Design the small wheel at the tip of a robot's swinging track. It turns the rubber track round and keeps it in line.

- The track has a pitch of 28.27 mm, and its pitch line lies 2 mm outside its inner face.
- On that inner face, at each pitch, a round-backed lug of 9 mm diameter stands 4 mm high across the full width. In the middle a guide horn, 7 mm wide, stands 8 mm high.
- The wheel runs on two ball bearings, 10 × 19 × 5 mm. Their outer faces are 19 mm apart, centred on the track.
- The frame's plates are 33 mm apart.
- Radial load: up to 600 N, from track tension and the robot's weight.
- Mud and grit get in, and nobody will grease it.
- 80 a year.

The wheel must take a whole number of pitches. Nine give a pitch radius of 9 × 28.27 / 2π = 40.5 mm, so the track's inner face runs at 38.5 mm.

Acetal slides on rubber and grit without grease and does not rust. At 80 a year it is turned from bar, then milled from both faces.

The body is 19 mm wide, flush with the bearings, which leaves 7 mm to each plate. A central groove, 8 mm wide and 8.5 mm deep, clears the horns and guides the track. Nine round pockets of 10 mm give the lugs 0.5 mm all round.

The bearing seats are 18.92 mm, a firm press in plastic, with a 17 mm bore between them as a stop. At 600 N they bear 600 / (2 × 19 × 5) = 3.2 MPa. Six 14 mm holes lighten the web.

The model, in build123d:

```python
"""Idler. Z runs along its axis from the robot's middle, so the track's middle is at Z = 183.5."""

from functools import cache
from math import cos, radians, sin
from build123d import *

TRACK_FROM = 161
TRACK_TO = 206
TRACK_MID = (TRACK_FROM + TRACK_TO) / 2
IDLER_R = 38.5
IDLER_TEETH = 9
LUG_D, LUG_HIGH, HORN_W, HORN_HIGH = 9, 4, 7, 8
IDLER_HALF = 9.5
LEAD_IN = 0.4
CENTRE = [(0, 0)]


def heading(way):
    """The unit vector of a way such as "-Y"."""
    return Vector(*[float(way[0] + "1") * (way[1] == axis) for axis in "XYZ"]) if isinstance(way, str) else Vector(way).normalized()


def level(axis, at):
    """The sketch plane square to an axis; its coordinates are the other two, in their order."""
    return {"X": Plane.YZ.offset(at), "Y": Plane.XZ.offset(-at), "Z": Plane.XY.offset(at)}[axis]


def polar(r, angle, about=(0, 0)):
    return (about[0] + r * cos(radians(angle)), about[1] + r * sin(radians(angle)))


def ring(circle, count, start=0, about=(0, 0)):
    return [polar(circle / 2, start + 360 * k / count, about) for k in range(count)]


def outline(*corners, r=0):
    """A polygon; a corner's third number is its own radius."""
    with BuildSketch() as sketch:
        Polygon(*[c[:2] for c in corners], align=None)
        for c in corners:
            if radius := c[2] if len(c) > 2 else r:
                fillet(sketch.vertices().sort_by_distance((*c[:2], 0))[0], radius)
    return sketch.sketch


def disc(d, points=CENTRE):
    with BuildSketch() as sketch:
        with Locations(*points):
            Circle(d / 2)
    return sketch.sketch


def pad(sketch, axis, start, end, mode=Mode.ADD, on=Location()):
    """Extrudes a sketch along an axis, from one coordinate to another."""
    along = (on * Pos(heading("+" + axis))).position - on.position
    extrude(on * (level(axis, min(start, end)) * sketch), abs(end - start), dir=along, mode=mode)


def pocket(sketch, axis, start, end, on=Location()):
    pad(sketch, axis, start, end, Mode.SUBTRACT, on)


def turned(outside, inside=(), edge=LEAD_IN):
    """Revolves steps (diameter, from, to) about Z; outer corners get a lead-in chamfer, except at narrow grooves."""
    corners = [(d / 2, z) for d, *ends in outside for z in ends]
    corners += [(d / 2, z) for d, *ends in inside for z in ends][::-1] or [(0, corners[-1][1]), (0, corners[0][1])]
    profile = []
    for before, here, after in zip(corners[-1:] + corners, corners, corners[1:] + corners[:1]):
        a, b = Vector(before) - Vector(here), Vector(after) - Vector(here)
        if edge and here[0] and a.cross(b).Z < 0 and min(a.length, b.length) > 2.6 * edge:
            profile += [tuple(Vector(here) + v.normalized() * edge)[:2] for v in (a, b)]
        else:
            profile.append(here)
    revolve(Plane.XZ * outline(*profile), Axis.Z)


def horn_groove(r, start, end):
    """The steps of a track wheel's rim, with the groove for the guide horns."""
    near, far = TRACK_MID - HORN_W / 2 - 0.5, TRACK_MID + HORN_W / 2 + 0.5
    return [(2 * r, start, near), (2 * (r - HORN_HIGH - 0.5), near, far), (2 * r, far, end)]


def lug_pockets(r, count, start):
    return disc(LUG_D + 1, ring(2 * r + LUG_D - 2 * LUG_HIGH, count, start))


@cache
def make_idler():
    start, end = TRACK_MID - IDLER_HALF, TRACK_MID + IDLER_HALF
    with BuildPart() as idler:
        turned(horn_groove(IDLER_R, start, end), [(18.92, start, start + 5), (17, start + 5, end - 5), (18.92, end - 5, end)], edge=0)
        pocket(lug_pockets(IDLER_R, IDLER_TEETH, 180), "Z", start, end)
        pocket(disc(14, ring(39, 6)), "Z", start, end)
    return idler.part


result = make_idler()
```
